A laser sensor looks ahead of a robot's welding torch and finds the seam. It needs a bracket on the torch's neck, a straight round tube of 22 mm. All sizes count from the neck's axis.

A separate clamp cap, 26 mm long along the neck, closes round the other half; its M5 screws pass 19 mm either side of the axis. The sensor weighs 0.7 kg, with its centre 140 mm out. It must look along the plane through the neck's axis, so the insulating plate on its flank has its outer face 25 mm beside that plane. Two M5 screws hold the sensor, 92 and 116 mm out, in insulating bushes 8.5 mm wide. Any sag shifts the measured seam. Hot spatter nearby. We need 100 a year.

Clamp half and arm are one piece, so there is no joint between the two that could slip. It is milled from a 6061-T6 block, 26 mm deep like the cap, with the neck's seat in the same outline.

The clamp half stops 0.5 mm short of the neck's middle, so the screws grip the tube before the halves meet. Its M5 threads go through up to 16.5 mm of metal.

Beside the clamp the arm cranks outward to 25 mm from the middle plane, where the insulating plate lies. From there it runs straight, 10 mm thick, and ends 12 mm beyond the outer screw. Under the sensor's weight the 94 mm from the crank to its centre bend by about 0.01 mm, which a seam won't notice. The two 8.5 mm holes take the insulating bushes.

The model, in OpenSCAD:

```openscad
// Sensor arm.

$fn = 96;

NECK_D = 22;
CLAMP_L = 26;
CLAMP_W = 26;
CLAMP_T = 17;
CLAMP_GAP = 0.5;
CLAMP_SCREWS = [[0, -19], [0, 19]];  // z, y
SENSOR = [92, 132, 44];
SENSOR_SCREWS = [[0, 92], [0, 116]];  // z, y
SENSOR_ARM = SENSOR_SCREWS[1][1] + 12;
SENSOR_ARM_T = 10;  // the arm is cranked, so that the sensor looks along the plane of the nozzle
SENSOR_PAD_T = 3;
SENSOR_BUSH_D = 8.5;

eps = 0.01;

function unit(v) = v / norm(v);

// The arc that rounds corner b, between its neighbours a and c.
function corner_arc(a, b, c) =
    let (
        p = [b[0], b[1]],
        r = b[2],
        u = unit([a[0], a[1]] - p),
        v = unit([c[0], c[1]] - p),
        half = acos(u * v) / 2,
        centre = p + unit(u + v) * r / sin(half),
        from = p + u * r / tan(half) - centre,
        start = atan2(from[1], from[0]),
        turn = sign(cross(v, u)) * (180 - 2 * half),
        steps = ceil($fn * abs(turn) / 360)
    )
    [for (i = [0 : steps]) centre + r * [cos(start + turn * i / steps), sin(start + turn * i / steps)]];

// A counterclockwise polygon; a corner's third number is its radius.
module outline(corners) {
    n = len(corners);
    polygon([
        for (i = [0 : n - 1])
            each corner_arc(corners[(i + n - 1) % n], corners[i], corners[(i + 1) % n])
    ]);
}

// Holes along x, at (z, y) spots.
module bored(spots, d, start, end) {
    for (s = spots)
        translate([start, s[1], s[0]])
            rotate([0, 90, 0])
                cylinder(d = d, h = end - start);
}

// One half of the clamp on the torch's neck, which runs along z; y runs out to the sensor.
module clamp_half(corners) {
    difference() {
        linear_extrude(height = CLAMP_L, center = true)
            outline(corners);
        cylinder(d = NECK_D, h = 2 * CLAMP_L, center = true);
    }
}

inner = SENSOR[2] / 2 + SENSOR_PAD_T;
outer = inner + SENSOR_ARM_T;
knee = CLAMP_W + 20;

difference() {
    clamp_half([
        [CLAMP_GAP, -CLAMP_W, 2],
        [CLAMP_T, -CLAMP_W, 2],
        [CLAMP_T, CLAMP_W - 1, 5],
        [outer, knee - 6, 5],
        [outer, SENSOR_ARM, 2],
        [inner, SENSOR_ARM, 2],
        [inner, knee, 5],
        [CLAMP_GAP, CLAMP_W, 2]
    ]);
    bored(CLAMP_SCREWS, 5, 0, CLAMP_T + eps);
    bored(SENSOR_SCREWS, SENSOR_BUSH_D, inner - eps, outer + eps);
}
```
